Operators reach two tape reels through an opening in a machine's rear panel every few shifts and need a cover that comes off without tools; 25 are made a year. The 1.5 mm panel has a horizontal knee with a 3.5 mm outside radius, vertical above and sloping 40.6° forward below, and from the knee and the opening's middle the opening reaches 265 mm up, 91 mm down the slope and 140 mm to each side. M5 threads for thumb screws sit at ±151 mm across, 243 mm up and 69 mm down the slope, and a safety switch in the panel needs its coded magnet on the cover's inside, on two M4 studs 40 mm apart, centred 252 mm up and, seen from outside, 100 mm to the right.

The opening runs round a knee, so a flat cover could close only one of its two faces. One sheet bent by 40.6° closes both faces. Its inside radius is 3.5 mm, equal to the panel's outside radius, so it lies flat on both sides of the bend.

It is 324 mm wide and overlaps the opening by 22 mm all round, which covers the screw threads beside it. DC01 of 1.5 mm makes it about 1.5 kg, light enough for one hand.

The four screw holes are 6 mm for M5 screws. Two point along the slope's normal and two straight back, so a small error in the bend would otherwise keep the last pair from entering. Two 4 mm holes take the magnet's press-in studs. The blank is laser-cut, dressed by hand, bent and powder coated, since people handle its edges. Its four outer corners are rounded to 10 mm in the blank, because dressing would leave square ones as points that can cut a hand.

The model, in build123d:

```python
"""Reel hatch. Follows the rear panel's knee, so that both lower reels lie open; it comes off without a tool, and a switch watches it.

The knee at the opening's middle is x = -60, y = 565, z = 225; z points up, y out of the machine, and x to the left as seen from outside.
"""

import math
from build123d import *

SHEET = 1.5
SHEET_R = 2
GUARD_BACK = 565
KNEE_Z = 225
KNEE_Y = 372
EAR_SPAN = 40
HATCH_LAP = 22
REEL_OPENING_XS, REEL_OPENING_RUN, REEL_OPENING_TOP = (-200, 80), 205, 490  # from so far up the rear panel's slope to that height
HATCH_MAGNET_AT = (-160, REEL_OPENING_TOP - 13)
CLEARANCE = {3: 3.4, 4: 4.5, 5: 5.5, 6: 6.6, 8: 9, 10: 11, 12: 13.5}
UP = (0, 0, 1)
RIGHT = (1, 0, 0)
BACK = (0, 1, 0)
FRONT = (0, -1, 0)
CUT = Mode.SUBTRACT


def at(point, way=UP, across=None):
    """A place whose z axis points along way."""
    return Location(Plane(origin=point, x_dir=across or (BACK if way[0] else RIGHT), z_dir=way))


def outline(*corners):
    """A sketch through corners (u, v); a third number rounds that corner, or chamfers it if negative."""
    points, cuts, edges = [Vector(*c[:2]) for c in corners], [], []
    for k, (p, corner) in enumerate(zip(points, corners)):
        size = corner[2] if len(corner) > 2 else 0
        a, b = (points[k - 1] - p).normalized(), (points[(k + 1) % len(points)] - p).normalized()
        half = math.radians(a.get_angle(b)) / 2
        back = size / math.tan(half) if size > 0 else -size
        crown = p + (a + b).normalized() * (size / math.sin(half) - size) if size > 0 else None
        cuts.append((p + a * back, crown, p + b * back))
    for (start, crown, end), following in zip(cuts, cuts[1:] + cuts[:1]):
        if (end - start).length > 1e-6:
            edges.append(Edge.make_line(start, end) if crown is None else Edge.make_three_point_arc(start, crown, end))
        if (following[0] - end).length > 1e-6:
            edges.append(Edge.make_line(end, following[0]))
    face = Face(Wire(edges))
    return face if face.normal_at().Z > 0 else -face


def beside(line, gap):
    """The line of points that runs so far to the left of this one."""
    points = [Vector(*p[:2]) for p in line]
    normals = [Vector(0, 0, 1).cross((b - a).normalized()) for a, b in zip(points, points[1:])]
    moved = [p + (m + n) * (gap / (1 + m.dot(n))) for p, m, n in zip(points, normals[:1] + normals, normals + normals[-1:])]
    return [(p.X, p.Y) for p in moved]


def strip(line, thickness, radius=0, shift=0):
    """The section of a bent strip that lies to the left of the line; radius, or a point's third number, is the inside radius there."""
    near, far = beside(line, shift), beside(line, shift + thickness)
    for k in range(1, len(line) - 1):
        (u0, v0), (u1, v1), (u2, v2) = (p[:2] for p in line[k - 1 : k + 2])
        inside = line[k][2] if len(line[k]) > 2 else radius
        to_left = (u1 - u0) * (v2 - v1) > (v1 - v0) * (u2 - u1)
        near[k] += (inside + thickness * to_left,)
        far[k] += (inside + thickness * (not to_left),)
    return outline(*near, *reversed(far))


def along_x(sketch, x0, x1, mode=Mode.ADD):
    """Extrudes a sketch in (y, z) from x0 to x1."""
    extrude(Plane.YZ.offset(min(x0, x1)) * sketch, abs(x1 - x0), dir=RIGHT, mode=mode)


def holes(spots, way, *steps):
    """Holes into a face that looks along way; steps are (diameter, depth) down their wall."""
    corners = [(0, 0), *[(d / 2, -depth) for d, depth in steps], *([(0, -steps[-1][1])] if steps[-1][0] else [])]
    tool = Solid.revolve(Plane.XZ * outline(*corners), 360, Axis.Z)
    with Locations(*[at(p, way) for p in spots]):
        add(tool, mode=CUT)


def through(spots, way, diameter, depth):
    holes(spots, way, (diameter, 0), (diameter, depth))


def about(centre, spots):
    return [tuple(c + v for c, v in zip(centre, p)) for p in spots]


def pair(centre, span):
    return about(centre, [(-span / 2, 0), (span / 2, 0)])


BEND = SHEET + SHEET_R
BACK_LINE = [(KNEE_Y, 0), (GUARD_BACK, KNEE_Z), (GUARD_BACK, 745)]
BACK_SLOPE = (Vector(0, *BACK_LINE[1]) - Vector(0, *BACK_LINE[0])).normalized()
BACK_OUTWARD = BACK_SLOPE.cross(Vector(RIGHT))
HATCH_CODE = at((HATCH_MAGNET_AT[0], GUARD_BACK, HATCH_MAGNET_AT[1]), FRONT)
EARS = pair((0, 0), EAR_SPAN)


def ear_studs(place):
    """Where the two studs of a coded magnet or switch pass its sheet, and the way they point."""
    return [(place * Pos(p)).position for p in EARS], tuple(Plane(place).z_dir)


def up_slope(run):
    """The point so far up along the rear panel's slope from the floor, as (y, z)."""
    return BACK_LINE[0][0] + BACK_SLOPE.Y * run, BACK_SLOPE.Z * run


def thumb_screws(height=0):
    """The reel hatch's screws, each with the way its face looks, so far off the rear panel's outside."""
    xs = (REEL_OPENING_XS[0] - HATCH_LAP / 2, REEL_OPENING_XS[1] + HATCH_LAP / 2)
    faces = [((GUARD_BACK, REEL_OPENING_TOP - HATCH_LAP), Vector(BACK)), (up_slope(REEL_OPENING_RUN + HATCH_LAP), BACK_OUTWARD)]
    return [(tuple(Vector(x, *p) + way * height), tuple(way)) for p, way in faces for x in xs]


line = [up_slope(REEL_OPENING_RUN - HATCH_LAP), BACK_LINE[1], (GUARD_BACK, REEL_OPENING_TOP + HATCH_LAP)]
with BuildPart() as part:
    along_x(strip(line, SHEET, BEND, -SHEET), REEL_OPENING_XS[0] - HATCH_LAP, REEL_OPENING_XS[1] + HATCH_LAP)
    fillet([e for e in part.edges() if abs(e.length - SHEET) < 0.01], 10)  # the four outer corners, which a hand meets
    for spot, way in thumb_screws(SHEET):
        through([spot], way, CLEARANCE[5] + 0.5, SHEET)
    through(*ear_studs(HATCH_CODE), 4, SHEET)

result = part.part
```
